In the tilt drive of a robot's camera head, a worm pushes upward on a 5 × 16 × 5 mm ball bearing that lies flush in the top of an aluminium bridge, and something must keep it there. Only the outer ring may be touched, outside 13 mm diameter; an M5 lock nut, 8 mm across flats, turns in the middle, two M3 threads stand 13 mm to each side of the bearing's centre, and the bridge ends 12 mm in front of it. The thrust peaks at 240 N when the head is forced; 120 robots a year each use one.

A flat plate over the bearing does the job, cut by laser from 3 mm steel and zinc plated. No bend or machining is needed.

The middle hole is 13 mm, so the plate bears on the outer ring only and leaves nearly 2 mm round the nut's corners. The outline is a slot, 38 × 20 mm, which keeps 2 mm back from the bridge's edge and leaves about 4 mm outside each 3.4 mm screw hole.

The weakest section runs through the middle, where 2 × 3.5 mm of steel is left beside the hole. Each screw takes 120 N. The bending moment there is 120 × (13 − 4.6) = 1,010 N mm, and the section modulus is 7 × 3²/6 = 10.5 mm³. That gives 96 MPa against a yield of 235 MPa. In aluminium the plate would also hold, but it would flex about three times as much under the worm.

The model, in build123d:

```python
"""Bearing retainer."""

from build123d import *

LOW = (Align.CENTER, Align.CENTER, Align.MIN)
SIDES = (-1, 1)
CLEAR = {3: 3.4, 4: 4.5, 5: 5.5, 6: 6.6, 8: 9, 10: 10.5}  # clearance holes
RETAINER_T = 3
RETAINER_SCREW_X = 13
WORM_BEARING, WORM_RING = (5, 16, 5), (7.4, 13)  # 625


def drill(holes, z, depth):
    """Takes {diameter: places} out of the part that is being built, from z upward."""
    for d, places in holes.items():
        with Locations(*[(x, y, z) for x, y in places]):
            Cylinder(d / 2, depth, align=LOW, mode=Mode.SUBTRACT)


with BuildPart() as retainer:
    with BuildSketch():
        SlotCenterToCenter(2 * RETAINER_SCREW_X - 8, WORM_BEARING[1] + 4)
    extrude(amount=RETAINER_T)
    drill({WORM_RING[1]: [(0, 0)], CLEAR[3]: [(s * RETAINER_SCREW_X, 0) for s in SIDES]}, 0, RETAINER_T)

result = retainer.part
```
